This member runs level from a robot's mast to a sloping strut and keeps the mast from leaning forward. It starts at the front face of a 50 mm square aluminium upright, to which it is welded. Its middle line meets the strut's 324 mm from that face; the strut, of 50 x 50 x 3 mm tube, falls away at 43.5 degrees and is closed at its foot. With the robot's arm stretched out, the upright pushes with about 160 N along the member and 70 N across it. A 12 mm cable bundle is clipped to its inner side with an M4 screw, 280 mm from the upright. Two are made a year.

The strut's section settles this one: only 50 x 50 x 3 tube in the same 6063-T6 meets it wall to wall along a mitre. The 43.5 degree bend is shared equally, so the saw cuts this end at 21.75 degrees. The upper face comes out 334 mm long and the lower one 314 mm. The other end is square, against the upright.

The load is small. At the bend, 70 N x 324 mm = 23 N m over a section modulus of 8,340 mm3 gives under 3 MPa.

Once welded, brace and strut form one closed space. A 5 mm vent in each side wall, 34 mm from the upright, lets hot gas out so that it doesn't blow through the last of the weld. The cable clip's M4 thread is cut directly in the 3 mm inner wall, which is enough for a bundle of leads.

The model, in CadQuery:

```python
"""Far brace; x runs from the upright's face toward the strut, y points up, and z points to the inner side."""

import math
import cadquery as cq

TUBE, WALL = 50, 3
CART_L = 700
CASTOR_H = 155
PAD_T = 10
CART_Z = CASTOR_H + PAD_T + TUBE / 2
CART_TOP = CART_Z + TUBE / 2
BRACE_Z, BRACE_SLOPE = 490, 43.5
STRUT_L = (BRACE_Z - CART_TOP) / math.sin(math.radians(BRACE_SLOPE))
KNEE_X = CART_L - TUBE / 2 / math.sin(math.radians(BRACE_SLOPE)) - STRUT_L * math.cos(math.radians(BRACE_SLOPE))
VENT_D, BRACE_VENT = 5, (34, 8)
BRACE = (KNEE_X - TUBE, 0, BRACE_SLOPE / 2)
BRACE_CLIP_X = 330
CLIP_THREAD = 4


def square_tube(length, start_mitre, end_mitre):
    start, end = (TUBE / 2 * math.tan(math.radians(mitre)) for mitre in (start_mitre, end_mitre))
    bore = (
        cq.Workplane("YZ")
        .workplane(offset=-TUBE)
        .rect(TUBE - 2 * WALL, TUBE - 2 * WALL)
        .extrude(length + 2 * TUBE)
    )
    return (
        cq.Workplane("XY")
        .polyline([(-start, -TUBE / 2), (length - end, -TUBE / 2), (length + end, TUBE / 2), (start, TUBE / 2)])
        .close()
        .extrude(TUBE / 2, both=True)
        .cut(bore)
    )


result = (
    square_tube(*BRACE)
    .copyWorkplane(cq.Workplane("XY", origin=(0, 0, TUBE / 2)))
    .pushPoints([BRACE_VENT])
    .hole(VENT_D)
    .pushPoints([(BRACE_CLIP_X - TUBE, 0)])
    .hole(CLIP_THREAD, WALL)  # for a cable clip
)
```
